Inside the clear shell of a wall-hung smell detector, an inner cover has to hide the works and let about a litre of used air a minute out to the shell's slits, which lie 30 to 51.5 mm from the axis. Heights are from the wall. The shell's bore has a radius of 65 mm and closes in a sphere of radius 76 centred 19.4 high. A catch groove of radius 66 runs round the bore from 16.5 to 18.8 high; below it sits a ring of the same 65 mm bore, through which the cover goes in. It must clear a spigot of radius 62.7 up to 22 high, an air duct that reaches a radius of 62 up to 58 high, a cartridge of radius 61.5 up to 58.8 that tapers to radius 55 at 66.5, and screw heads 84.2 high at 33 mm from the axis. Staff remove it by hand to wash it. We need 100 a year.

The cover must be opaque to the eye and open to air, so I make it a honeycomb skin. Black PA12, sintered crown up and then blasted free of powder, gives the many small holes without a mould.

The skin is 1.6 mm thick and stays 0.4 mm inside the shell: a sphere of radius 75.6 and a cylinder of radius 64.6, joined by a 15 mm knee. The cells have a 2.8 mm pitch and 0.82 mm webs, about as thin as this powder prints. Roughly half the area stays open, so air gets out wherever a slit lies. Below about 50 mm the wall is plain, but for the slits beside the barbs.

Three barbs, each 10° long, reach a radius of 65.6. They overlap the bore by 0.6 mm and stop 0.4 short of the groove's bottom. Their sloped tops lead them in. Staff can't free them by bending the rim: a finger reaches only its smooth inside, and a push there moves the cover 0.4 mm aside, which leaves the far barb 0.2 mm over the ring. So each barb is bevelled below at 45°, from the cover's skin to its tip, and a pull draws it in even when the cover lies 0.4 mm to one side.

A slit on each side of a barb, 1 mm wide and 20 mm high, makes it a tongue 12 mm wide, so that the pull needn't dent the whole rim. In PA12 of 1,700 MPa a tongue takes 3 × 1,700 × 4.1 / 18.9³ × 0.6 = 1.9 N to bend by 0.6 mm. With a friction of 0.3 on the bevels, the three come free at 3 × 1.9 × 1.3 / 0.7 = 11 N.

To pull at, the crown has a rib inside, 14 mm long, 2.4 mm thick and 6 mm deep. The bevels let the cover sink by up to 0.5 mm before they rest on the ring's edge; the rib then stays 2.7 mm above the screw heads, and the skin 0.9 mm.

The model, in build123d:

```python
"""Dome."""

import math
from build123d import *
from build123d import SkipClean

CUT = Mode.SUBTRACT


def polar(radius, *angles):
    return [(radius * math.cos(math.radians(a)), radius * math.sin(math.radians(a))) for a in angles]


HEIGHT = 98.4
BELL = [(79, 53), (147.5, 23), (11, 90), (8, 180)]  # crown, flare, rim above and below: radius, slope at its end
CROWN_WALL = 3
CROWN_Z = HEIGHT - BELL[0][0]
BORE_R = 65
JOINT_Z = 16.5  # top of the ring that the barbs rest on
DOME_PLAY = 0.4
DOME_WALL = 1.6
DOME_R, DOME_SPHERE = BORE_R - DOME_PLAY, BELL[0][0] - CROWN_WALL - DOME_PLAY
DOME_KNEE = 15
CELL_PITCH, CELL_WEB = 2.8, 0.82  # webs as thin as nylon powder prints
CELL_FIELD = 85  # along the skin from the apex
CATCH_R = 65.6
CATCH_ARC = 10
TONGUE_W, TONGUE_H, SLIT_W = 12, 20, 1  # a slit on each side of a barb lets it spring inward
GRIP = (5 * CELL_PITCH, 2.4, 6)  # a rib to pull at, inside the crown; its sides and ends meet webs, not cells
KNEE_SLOPE = math.asin((DOME_R - DOME_KNEE) / (DOME_SPHERE - DOME_KNEE))


def dome_skin(run, depth=0):
    """Radius, height and slope of the dome, so far along its outside from the apex and so deep in its wall."""
    crown, knee = DOME_SPHERE * KNEE_SLOPE, DOME_KNEE * (math.pi / 2 - KNEE_SLOPE)
    upper = min(run, crown) / DOME_SPHERE
    slope = upper + min(max(run - crown, 0), knee) / DOME_KNEE
    return ((DOME_SPHERE - DOME_KNEE) * math.sin(upper) + (DOME_KNEE - depth) * math.sin(slope),
            CROWN_Z + (DOME_SPHERE - DOME_KNEE) * math.cos(upper) + (DOME_KNEE - depth) * math.cos(slope) - max(run - crown - knee, 0), slope)


def honeycomb_cell(x, y):
    """A cell of the flat honeycomb, draped over the dome: it narrows so that its webs keep their width."""
    run, bearing = math.hypot(x, y), math.degrees(math.atan2(y, x))
    r, z, slope = dome_skin(run)
    along = math.dist(*[dome_skin(abs(run - CELL_PITCH / 2) + k * CELL_PITCH, DOME_WALL)[:2] for k in (0, 1)])
    across = CELL_PITCH * dome_skin(run, DOME_WALL)[0] / run if run else along
    plane = Plane(Rot(0, 0, bearing) * Pos(r, 0, z) * Rot(0, math.degrees(slope), 0))
    hexagon = polar(1 / math.sqrt(3), *[30 + 60 * k - bearing for k in range(6)])
    return Face(Wire.make_polygon([plane.from_local_coords((u * (along - CELL_WEB), v * (across - CELL_WEB))) for u, v in hexagon]))


def honeycomb_sector():
    """A twelfth of the dome with its cells."""
    lattice = [(CELL_PITCH * (i + j / 2), CELL_PITCH * j * math.sqrt(3) / 2) for i in range(round(CELL_FIELD / CELL_PITCH) + 1) for j in range(i + 1)]
    crown, knee = DOME_SPHERE * KNEE_SLOPE, DOME_KNEE * (math.pi / 2 - KNEE_SLOPE)
    outer, inner = ([dome_skin(run, depth)[:2] for run in (0, crown / 2, crown, crown + knee / 2, crown + knee)] for depth in (0, DOME_WALL))
    with BuildPart(mode=Mode.PRIVATE) as sector:
        with BuildSketch(Plane.XZ):
            with BuildLine():
                for skin in (outer, inner):
                    ThreePointArc(*skin[:3])
                    ThreePointArc(*skin[2:])
                Line(outer[0], inner[0])
                Polyline(inner[-1], (inner[-1][0], JOINT_Z + 0.6), (inner[-1][0] + 0.6, JOINT_Z), (DOME_R, JOINT_Z), outer[-1])
            make_face()
        revolve(revolution_arc=30)
        extrude([honeycomb_cell(*p) for p in lattice if math.hypot(*p) < CELL_FIELD], amount=DOME_WALL + 0.3, both=True, mode=CUT)
    return sector.part


def make_dome():
    def on_cut(face):
        return any(all(abs(v.Y * c - v.X * s) < 1e-4 for v in face.vertices()) for c, s in polar(1, 0, 30))

    skin = [face for face in honeycomb_sector().faces() if not on_cut(face)]
    skin = Compound(skin + Compound(skin).mirror(Plane.XZ).faces())
    whole = Solid(Shell([face for k in range(6) for face in skin.rotate(Axis.Z, 60 * k).faces()]))
    with BuildPart() as barbs:
        with BuildSketch(Plane.XZ.rotated((0, 0, 30 - CATCH_ARC / 2))):
            # bevelled below at 45 degrees, so that a pull draws the barb in
            Polygon((DOME_R - 0.5, JOINT_Z), (DOME_R - 0.1, JOINT_Z), (CATCH_R, JOINT_Z + 1.1), (DOME_R - 0.5, JOINT_Z + 3.4), align=None)
        barb = revolve(revolution_arc=CATCH_ARC, mode=Mode.PRIVATE)
        with PolarLocations(0, 3):
            add(barb)
    with BuildPart() as grip:
        with Locations((0, 0, CROWN_Z + DOME_SPHERE - DOME_WALL - GRIP[2])):
            Box(GRIP[0], GRIP[1], GRIP[2] + 0.6, align=(Align.CENTER, Align.CENTER, Align.MIN))  # rooted 0.6 deep in the webs
    with BuildPart() as slits:
        with Locations(*[Rot(0, 0, 30 + 120 * k) * Pos(DOME_R, side * (TONGUE_W + SLIT_W) / 2, JOINT_Z) for k in range(3) for side in (-1, 1)]):
            Box(8, SLIT_W, 2 * TONGUE_H)
    with SkipClean():
        return whole.cut(*slits.solids()).fuse(*barbs.solids(), *grip.solids())


result = make_dome()
```
